On top of a robotic mower a large stop button sits loose on a sprung switch, and this piece surrounds the button and keeps it from coming out against the switch's 10 N. It is fixed on a flat base plate shaped as a shield, with corners at (±49, -44), (±46, 14) and (±20, 52) mm from the switch's axis (y toward the mower's rear), rounded by 8, 50 and 20 mm; heights count from that plate's top. The button follows the same outline 4.7 mm further in, with a 1.5 mm flange at its foot that reaches to 2.7 mm from the outline; released, the flange's underside is at 5 mm and the button's top at 12.5 mm, and pressed, the flange lies on the plate, in rain and sun, on 300 mowers a year.

The piece needs a wall round the flange and a lip over it. The wall is 2.2 mm thick at its foot, which leaves the flange 0.4 to 0.5 mm of play. The lip starts at 6.5 mm, exactly on top of the released flange, and covers about 1.5 mm of it all round, so the button can rock and slide but not leave.

It is injection moulded in ASA, which stands sunlight. A visible shield shape with a lip inside would be slow to mill. Its walls have 1 degree of draft: the room below the lip narrows upward and the opening above it widens upward, so core and cavity meet under the lip and no slide is needed.

The rim slopes by 3.5 degrees. At the front it is 8.8 mm high and leaves the button 3.7 mm proud for a hand; at the rear it rises to 14.7 mm and hoods it. Two slots, 6 x 1.5 mm, at the foot of the front wall let rain out.

The model, in build123d:

```python
"""Stop bezel. Its rim rises toward the rear, where it hoods the button; its lip holds the button's flange down.
z = 0 is the underside of the 2 mm base plate, so this piece's foot, from which the brief counts heights, lies at z = 2."""

import math
from build123d import *

SIDES = (1, -1)
STOP_OUTLINE = [(49, -44, 8), (46, 14, 50), (20, 52, 20)]  # half of the bezel: (x, y, radius)
BEZEL_H, BEZEL_FLOOR, BEZEL_WALL, BEZEL_RIM, BEZEL_RISE, DRAIN_X = 13.5, 2, 2.2, 4.2, 3.5, 20
BUTTON_FLANGE = 1.5
STOP_TRAVEL = 5
MOULD_DRAFT = 1
BUTTON_Z = BEZEL_FLOOR + STOP_TRAVEL
LIP_Z = BUTTON_Z + BUTTON_FLANGE


def mirrored(half):
    """A closed outline from its half on the +x side."""
    return [*half, *[(-p[0], *p[1:]) for p in half[::-1] if p[0]]]


def rounded(corners):
    """A sketch of straight sides through corners (x, y) or (x, y, radius)."""
    with BuildSketch() as sketch:
        Polygon(*[c[:2] for c in corners], align=None)
        for x, y, radius in (c for c in corners if len(c) > 2 and c[2]):
            fillet(sketch.vertices().sort_by_distance((x, y, 0))[0], radius)
    face = sketch.sketch.face()
    return face if face.normal_at().Z > 0 else -face


def stop_outline(grow):
    """The shield shape of the stop button's bezel, grown by so much."""
    return Face(rounded(mirrored(STOP_OUTLINE)).outer_wire().offset_2d(grow)) if grow else rounded(mirrored(STOP_OUTLINE))


def stop_block(grow, z0, z1, lean):
    """The stop button's shield, grown by so much at z0; toward z1 its sides lean in (1) or out (-1) by the mould's draft."""
    top = grow - lean * (z1 - z0) * math.tan(math.radians(MOULD_DRAFT))
    return Solid.make_loft([(Pos(0, 0, z) * stop_outline(g)).outer_wire() for z, g in ((z0, grow), (z1, top))], ruled=True)


def bezel_drains():
    return [Pos(s * DRAIN_X - 3, STOP_OUTLINE[0][1] - 3, BEZEL_FLOOR) * Solid.make_box(6, 8, 1.5) for s in SIDES]


with BuildPart() as bezel:
    add(stop_block(-0.01, BEZEL_FLOOR, 2 * BEZEL_H, 1))
    split(bisect_by=Plane.XY.rotated((BEZEL_RISE, 0, 0)).offset(BEZEL_H), keep=Keep.BOTTOM)
    add(stop_block(-BEZEL_WALL, BEZEL_FLOOR, LIP_Z, 1), mode=Mode.SUBTRACT)
    add(stop_block(-BEZEL_RIM, LIP_Z, 2 * BEZEL_H, -1), mode=Mode.SUBTRACT)
    add(bezel_drains(), mode=Mode.SUBTRACT)

result = bezel.part
```
